This panel parts a plug-in feeder unit from the cabinet's wireway on its right, lets in three load cables of up to 6 AWG over a rubber edging, and backs the door's seal and latch. From the frame's lower front left corner (x right, y back, z up), it stands inside flanges of the top and bottom plates at x = 368, held by M5 thread-rolling screws from the right at y/z 9/259, 9/17 and 175/17; the lower flange rises to z 31, the back pan starts at y 191, and the top plate has a notch from y 115 to 153. A 14.5 mm wide gasket sits on its front at y = -5, behind which the latch's cam reaches to x 364.5 at z 142.5 and pulls forward with 100 x 368/346 = 106 N; the 8.9 kg unit may not pass 10 kg, and 4,000 are built a year.

Little force reaches this panel, and the unit has only about 1 kg in hand, so it is 1.2 mm DC01. In 2 mm it would weigh 0.25 kg more. It is punched on a turret and folded, which needs no die for so large a piece.

The cable window is 100 x 190 mm. Its sill at z 45 stays 14 mm above the bottom plate's flange, which leaves room for the edging, and its 10 mm corners let the edging run round without a kink.

A 20 mm flange at the front carries the gasket and catches the latch. The cam reaches almost to the side wall, so its 106 N hardly bend the thin flange.

The upper rear corner has no screw. A 36 mm tab stands in the top plate's notch nearby and keeps the edge from swinging inward. Collars give the three screws their thread, and bare pads in the powder coat earth the panel.

CAD program (CadQuery, mm):

```python
"""Side barrier. Its outer face is at x = 0, which is x = 368 in the frame; y and z are the frame's."""

import cadquery as cq

T = 2
T_THIN = 1.2
BEND = 2 * T
EDGE_BREAK = 0.2  # panels too large for the tumbler are brushed
PILOT, COLLAR = 4.5, 1.3  # collars for the frame's M5 thread-rolling screws
DEPTH = 195
HEIGHT = 280
FRONT = -5
PAN_Y = DEPTH - BEND
TAB_NOTCH = (115, 153)  # from y, to y
BARRIER_SCREWS = [(9, 259), (9, 17), (175, 17)]
BARRIER_FLANGE, BARRIER_SLOTS, BARRIER_SLOT = 20, (126, 241), (3.5, 19)
BARRIER_WINDOW, BARRIER_CORNER = (60, 160, 45, 235), 10  # way to the wireway
GASKET = (14.5, 6, 277)  # width, thickness, length


def side_rect(y0, y1, z0, z1, radius):
    """A plate with rounded corners, from x = -T_THIN to x = 0."""
    return (
        cq.Workplane("YZ")
        .center((y0 + y1) / 2, (z0 + z1) / 2)
        .rect(y1 - y0, z1 - z0)
        .extrude(-T_THIN)
        .edges("|X")
        .fillet(radius)
    )


# Bent sheet
barrier = (
    cq.Workplane("XY", origin=(0, 0, BEND))
    .moveTo(-BARRIER_FLANGE, FRONT)
    .lineTo(-2 * T_THIN, FRONT)
    .tangentArcPoint((0, FRONT + 2 * T_THIN), relative=False)
    .lineTo(0, PAN_Y - 1)
    .lineTo(-T_THIN, PAN_Y - 1)
    .lineTo(-T_THIN, FRONT + 2 * T_THIN)
    .tangentArcPoint((-2 * T_THIN, FRONT + T_THIN), relative=False)
    .lineTo(-BARRIER_FLANGE, FRONT + T_THIN)
    .close()
    .extrude(HEIGHT - 2 * BEND)
)

# Tab that stands in the top plate's notch
barrier = barrier.union(
    side_rect(TAB_NOTCH[0] + 1, TAB_NOTCH[1] - 1, HEIGHT - 3 * BEND, HEIGHT - 0.5, 1.5)
)

# Window and slots
barrier = barrier.cut(side_rect(*BARRIER_WINDOW, BARRIER_CORNER))
barrier = barrier.cut(
    cq.Workplane("XZ", origin=(0, FRONT, 0))
    .pushPoints([(-GASKET[0] - 0.5, z) for z in BARRIER_SLOTS])
    .rect(*BARRIER_SLOT)
    .extrude(T_THIN, both=True)
)

# Break the sheet's edges, but not the bend lines or the short edges across its thickness
bend_lines = cq.selectors.BoxSelector(
    (-BEND, FRONT - 1, BEND + 1), (1, 0, HEIGHT - 2 * BEND)
)
barrier = (
    barrier.edges(-bend_lines)
    .filter(lambda e: e.Length() > T_THIN + 0.1)
    .chamfer(EDGE_BREAK)
)

# Screw collars
barrier = barrier.union(
    cq.Workplane("YZ", origin=(-T_THIN, 0, 0))
    .pushPoints(BARRIER_SCREWS)
    .circle((PILOT + T_THIN) / 2)
    .extrude(-COLLAR)
)
barrier = barrier.cut(
    cq.Workplane("YZ")
    .pushPoints(BARRIER_SCREWS)
    .circle(PILOT / 2)
    .extrude(BEND, both=True)
)
barrier = (
    barrier.edges("%CIRCLE")
    .filter(lambda e: abs(e.Center().x + T_THIN + COLLAR) < 0.01)
    .chamfer(EDGE_BREAK)
)

result = barrier
```
